A ring-shaped transformer of 44 kg is held down by one M12 bolt through its eye. This part spreads the bolt's force over the ring. Heights are in mm from the ring's mid-plane, toward the cover.

1. It presses on a rubber pad, 224 outside and 150 inside, whose top lies at 49.5.
2. The ring's eye is 124.6 across, its edge rounded with 13 radius up to a face at 46.5. Resin fills the eye up to 15.
3. An insulating bush, 17.8 across its neck and 36 across its flange, centres it on the bolt.
4. On it stand the bush's flange, washers, springs and nut: 29.2 in all. The steel cover's inner face is at 63.8, and must stay at least 10 clear of the nut.
5. Clamping force 2.5 kN; 4.3 kN in a 10 g shock.
6. Dry indoor air. 2000 a year.

The stack settles the form. On a flat 3 mm disc the nut would end at 49.5 + 3 + 29.2 = 81.7, outside the cover. So I sink the centre by 30 mm into the ring's eye, and the nut ends at 51.7, 12 mm inside the cover. The floor's underside then lies at 19.5, still 4.5 mm above the resin.

The cone runs from 38 mm radius at the floor to 70 mm at the rim, a slope of 43°. That leaves about 2 mm to the rounded edge of the eye. The flat rim starts at about 75 mm radius, where the pad starts, and ends at 110 mm, just inside the pad's edge.

S355, 3 mm thick, carries the shock load in a shape that pressing makes stiff. A laser-cut disc is drawn in two strokes with 12 mm inside radii, then pierced and trimmed, so that the 18 mm hole stays true to the bush. Zinc plating protects it.

The model, in CadQuery:

```python
"""Clamp dish."""

import math
import cadquery as cq

DISH_D = 220
DISH_T = 3
DISH_DEPTH = 30
DISH_FLOOR_R = 38
DISH_RIM_R = 70
DISH_BEND = 12
DISH_HOLE = 18


def dish_form(diameter):
    """The dished sheet out to that diameter; the rim's underside lies on z = 0."""
    shift = DISH_T * math.tan(math.atan2(DISH_DEPTH, DISH_RIM_R - DISH_FLOOR_R) / 2)
    under = [(0, -DISH_DEPTH), (DISH_FLOOR_R, -DISH_DEPTH), (DISH_RIM_R, 0), (diameter / 2, 0)]
    over = [(diameter / 2, DISH_T), (DISH_RIM_R - shift, DISH_T), (DISH_FLOOR_R - shift, DISH_T - DISH_DEPTH), (0, DISH_T - DISH_DEPTH)]
    section = cq.Sketch().polygon([*under, *over, under[0]])
    for corner, r in ((under[1], DISH_BEND + DISH_T), (over[2], DISH_BEND), (under[2], DISH_BEND), (over[1], DISH_BEND + DISH_T)):
        section = section.reset().vertices(cq.selectors.NearestToPointSelector((*corner, 0))).fillet(r)
    return cq.Workplane("XZ").placeSketch(section.reset()).revolve(360, (0, 0, 0), (0, 1, 0))


result = dish_form(DISH_D).faces("<Z").workplane(origin=(0, 0, 0)).hole(DISH_HOLE)
```
